Two of these runners carry a sealed, oil-filled transformer of up to 2,100 kg on a flat slab outdoors, 10.3 kN each, and 1,000 are needed a year. Measured from the slab under the runner's middle, with x along the tank and y across it, the top lies at 53 mm and carries two upright steel saddle plates, 8 mm thick and 380 mm long in y, at x = ±54, and two steel anchor brackets whose feet cover y = 242 to 294 on either side of the middle and run from x = 32 outward to M12 slab studs at x = 150. The tank must stand steadily before the nuts are on, hands can touch the runner's ends, and there is room for 1,150 mm in y and 130 mm to either side in x.

The runner has to spread 10.3 kN from two saddles onto the slab and give the brackets a seat. A channel with its open side down does both with two bends: S235, 5 mm thick, cut by laser and folded, so 1,000 a year need no tool of their own, and it welds to the saddles and brackets.

It is 146 wide, which leaves 126 of flat top between the bends, and the saddles' outer faces, 116 apart, stand wholly on it. Each saddle brings 5,150 / 380 = 13.6 N/mm, 16.5 mm inside the middle of a flange. The web then bends at 13.6 x 16.5 / (5² / 6) = 54 MPa, well under the 235 MPa yield.

The length of 760 carries on 86 past each bracket, which widens the stance while the tank is loose. The cut edges of the ends are ground to a 0.5 bevel for the hands that meet them. It is painted after welding.

The model, in CadQuery:

```python
"""Skid. The cut edges of its ends are broken."""

import cadquery as cq

EDGE_BREAK = 0.5
SKID_W = 146
SKID_H = 53
SKID_L = 760
SKID_T = 5
SKID_R = 5


def skid_channel():
    inside = (
        cq.Workplane("XY")
        .box(SKID_W - 2 * SKID_T, SKID_L, SKID_H - SKID_T, centered=(True, True, False))
        .faces(">Z")
        .edges("|Y")
        .fillet(SKID_R)
    )
    return (
        cq.Workplane("XY")
        .box(SKID_W, SKID_L, SKID_H, centered=(True, True, False))
        .faces(">Z")
        .edges("|Y")
        .fillet(SKID_R + SKID_T)
        .cut(inside)
    )


skid = skid_channel().faces("|Y").edges().chamfer(EDGE_BREAK)

result = skid
```
